A drone's parcel is a six-sided sleeve of 1 mm ABS, and left alone its floor would sag under the goods. Two of these parts stiffen it from inside and bring the load up to the roof, where a 70 mm wide lifting plate is centred. The sleeve is 176 mm high outside. Its sharp corners would lie 242 mm apart at roof and floor and 294 mm apart at mid-height, and all are rounded to 13 mm. A carton 200 mm wide and 130 mm high must pass through. The goods weigh 2.5 kg, and a 2.5 g landing puts about 31 N on each part. The yearly number is 80.

The load has to travel from floor to roof round the goods, so the part is a closed hoop. Its outer edge follows the sleeve's inner face, and it is cemented there all round; making it of ABS as well lets one solvent cement do this.

The hoop is 11 mm deep and 2 mm thick. That leaves 176 − 2 × 12 = 152 mm of height for the 130 mm carton. The inner corners are rounded to 13 mm to spread the stress where the hoop turns.

The roof strip is the hardest worked. Taken as a simple beam lifted at the plate's edges, it sees 15.5 × (121 − 35) = 1,330 N mm on a section modulus of 40 mm³, or 33 MPa. The joined corners and the sleeve relieve it, but ABS yields near 40 MPa, so the full landing load must be tested.

It is routed from flat sheet: a laser would melt the edge that is to be cemented and drive toxic fumes from the ABS, and the 13 mm inner corners let a common cutter round.

CAD program (FreeCAD, mm):

```python
"""Parcel rib."""

import math
import FreeCAD as App
import Part
from FreeCAD import Vector

PARCEL_H = 176
PARCEL_TOP_W = 242
PARCEL_RIDGE_W = 294
PARCEL_R = 13
PARCEL_WALL = 1
RIB_T = 2
RIB_DEPTH = 11


def parcel_core():
    """The centres of the six rounded corners of the parcel's section, about its middle. The hoop lies flat here, with the parcel's height along y."""
    slant = math.atan2(PARCEL_RIDGE_W - PARCEL_TOP_W, PARCEL_H)
    top, ridge, z = PARCEL_TOP_W / 2 - PARCEL_R * math.tan(math.pi / 4 - slant / 2), PARCEL_RIDGE_W / 2 - PARCEL_R / math.cos(slant), PARCEL_H / 2 - PARCEL_R
    return [(top, z), (-top, z), (-ridge, 0), (-top, -z), (top, -z), (ridge, 0)]


def parcel_core_face():
    points = [Vector(x, y, 0) for x, y in parcel_core()]
    return Part.Face(Part.makePolygon(points + points[:1]))


def parcel_section(inset):
    return parcel_core_face().makeOffset2D(PARCEL_R - inset)


def parcel_rib_profile():
    opening = parcel_core_face().makeOffset2D(-PARCEL_WALL - RIB_DEPTH, join=2).makeOffset2D(PARCEL_R)
    return parcel_section(PARCEL_WALL).cut(opening)


profile = parcel_rib_profile()
thickness = RIB_T

result = profile.extrude(Vector(0, 0, thickness))
Part.show(result)
```
